- Removable cover under the aileron servo in a drone's left wing.
- Datum: centre of the opening; x towards the wing tip, y aft.
- The opening is 56.6 × 44.6 with 4.3 corners, in a curved skin 0.8 thick. The cover should lie flush with the wing's lower surface.
- Behind it a frame follows the same curve, 0.9 inside the outer surface. It has pilot holes for 2.2 mm tapping screws at x ±24, y ±18.
- The servo's arm comes out at x 15. It turns about a pivot at y −8, 8.9 above the outer surface, and swings 20° each way. It is 1.8 thick and 5.6 wide where it passes the cover.
- Airflow at 90 km/h, dust and showers.
- 100 a year, opened now and then for service.

Flush fit decides the thickness: the frame lies 0.9 inside the wing's surface, so the hatch is 0.9 thick and rests on it directly. It takes its curve from the wing section. Sintering PA12 gives that curve without a tool, and paint finishes it.

The outline is 56 × 44 with 4 mm corners, which leaves 0.3 all round in the opening. Four 2.5 mm holes clear the tapping screws.

The arm needs a slot. At the skin it moves 8.9 × tan 20° = 3.2 mm each way. With its own width it sweeps about 12.5 mm, so a slot 17 long leaves some 2 mm at each end. Its 5 mm width leaves 1.6 beside the arm. A larger slot would only let in more dust and rain.

The part in CadQuery (millimetres):

```python
"""Wing servo hatch left.

The origin is the leading edge at the outer panel's root, z up. The centre of the opening lies at x 218, y 128, and the hatch's outer face looks down.
"""

import math
import cadquery as cq

SKIN = 0.8
TAP_CLEAR = 2.5
CAMBER = 0.02
PANEL_ROWS = [(0, 0, 206, 0, 25), (520, 70, 219, 0, 18)]
AILERON_X1 = 520
AILERON_Z = 2.4
SERVO_X, SERVO_Y = 230, 120
ARM_X = 3
BAY = (-12, 8, 56, 44)
BAY_CORNER = 4
BAY_SCREWS = [(x, y) for x in (-36, 12) for y in (-10, 26)]


def pad(x, y, width, length, z0, z1, r):
    """An upright prism with round corners."""
    return (
        cq.Workplane("XY", origin=(x, y, z0))
        .rect(width, length)
        .extrude(z1 - z0)
        .edges("|Z")
        .fillet(r)
    )


def foil_point(u, side, chord, thick, camber):
    """A point of a four-digit aerofoil with a trailing edge 1.2 thick; u runs from nose to tail."""
    half = 5 * thick * (0.2969 * math.sqrt(u) - 0.126 * u - 0.3516 * u ** 2 + 0.2843 * u ** 3 - 0.1036 * u ** 4) + 0.6 * u
    line = (0.8 * u - u * u) / 0.16 if u < 0.4 else (0.2 + 0.8 * u - u * u) / 0.36
    return cq.Vector(0, chord * u, chord * camber * line + side * half)


def foil(x, le, te, z, thick, wall=0.0, camber=CAMBER):
    """A wing's section across x; with wall, the room inside it."""
    def point(u, side):
        p = foil_point(u, side, te - le, thick, camber)
        run = (foil_point(u + 1e-6, side, te - le, thick, camber) - p).normalized()
        return cq.Vector(x, le, z) + p + cq.Vector(0, run.z, -run.y) * (side * wall)

    end = 1.0
    while wall and (point(end, 1) - point(end, -1)).z < 1.5:
        end -= 0.002
    stations = [end * (1 - math.cos(k * math.pi / 28)) for k in range(1, 15)]
    points = [*(point(u, 1) for u in stations[::-1]), cq.Vector(x, le + wall, z), *(point(u, -1) for u in stations)]
    curve = cq.Edge.makeSpline(points, parameters=list(range(len(points))))
    return cq.Wire.assembleEdges([curve, cq.Edge.makeLine(curve.endPoint(), curve.startPoint())])


def row_of(x):
    """The section at x of the outer panel: x, leading edge, trailing edge, height, thickness."""
    root, tip = PANEL_ROWS
    return tuple(a + (b - a) * x / tip[0] for a, b in zip(root, tip))


def panel(wall=0.0):
    """The straight part of the outer wing, run on past both ends."""
    return cq.Solid.makeLoft([foil(*row_of(x), wall) for x in (-60, AILERON_X1 + 60)], True)


def post(body, x, y, d, z0, z1):
    """A round post square to a body's lower face at x, y, its z pointing out."""
    line = cq.Edge.makeLine(cq.Vector(x, y, -50), cq.Vector(x, y, 50))
    point = min((v.Center() for v in line.intersect(body).Vertices()), key=lambda p: p.z)
    skin = max(body.Faces(), key=lambda f: f.Area())
    normal = skin.normalAt(point).normalized()
    return cq.Solid.makeCylinder(d / 2, z1 - z0, point + normal * z0, normal)


def servo_hatch():
    wing = panel()
    hatch = (
        pad(SERVO_X + BAY[0], SERVO_Y + BAY[1], BAY[2], BAY[3], -20, AILERON_Z - 2, BAY_CORNER)
        .intersect(cq.Workplane(obj=wing))
        .cut(cq.Workplane(obj=panel(SKIN + 0.1)))
        .cut(pad(SERVO_X + ARM_X, SERVO_Y, 5, 17, -20, 5, 2))
    )
    for x, y in BAY_SCREWS:
        hatch = hatch.cut(cq.Workplane(obj=post(wing, SERVO_X + x, SERVO_Y + y, TAP_CLEAR, -3, 1)))
    return hatch


result = servo_hatch()
```
